- Holds the outer ring of a 42 mm bearing in its housing, behind the pulley of a robot's wrist drive.
- Datum: the housing's end face, Ø70, flush with the bearing; angle 0° points to the motor, 172.5 away.
- A spacer ring of Ø26 and the shaft's key, with corners at R12.3, pass through the middle.
- The pulley's toothed body, R21.7, starts at 4. The belt runs from 5 and can float to 4; its back lies at R23.4 round the pulley. Beside the line to the motor its two runs lie between 19 and 23.4 off that line.
- The housing takes M4 threads wherever this part needs them; heads are Ø7 × 4.
- Stray side force from the belt only, taken as 100 N.
- Yearly: 300.

The force is small; the belt is the problem. A flat ring, laser-cut from 2 mm mild steel and zinc plated, is enough. Its face stays 2 mm from the pulley and from the belt when that floats in.

Outside it is Ø70, like the housing. The hole is Ø37, which leaves 2.5 mm on the bearing's outer ring and passes the spacer ring and the key with room to spare.

The screw heads stand from 2 to 6, so they reach into the belt's plane and must clear it sideways. Four holes lie on Ø58 at 0°, 90°, 180° and 270°. Three heads then stand outside the belt: 29 - 3.5 - 23.4 = 2.1 mm. The fourth stands between the two runs, with over 15 mm each side. Turned by 45°, two heads would lie 20.5 off the line to the motor, right in the runs. The holes are 4.5 wide.

The model, in build123d:

```python
"""Bearing retainer."""

import math
from build123d import *

def polar(r, degrees):
    return (r * math.cos(math.radians(degrees)), r * math.sin(math.radians(degrees)))


def ring(count, pcd, start=0):
    return tuple(polar(pcd / 2, start + 360 * k / count) for k in range(count))


CLEAR = {3: 3.4, 4: 4.5, 5: 5.5, 6: 6.6, 8: 9, 10: 11, 12: 13.5}
RETAINER = (70, 37, 2)
RETAINER_SCREWS = ring(4, 58)


def retainer_blank():
    with BuildSketch() as sketch:
        Circle(RETAINER[0] / 2)
        Circle(RETAINER[1] / 2, mode=Mode.SUBTRACT)
        with Locations(*RETAINER_SCREWS):
            Circle(CLEAR[4] / 2, mode=Mode.SUBTRACT)
    return sketch.sketch


with BuildPart() as part:
    extrude(retainer_blank(), RETAINER[2])

result = part.part
```
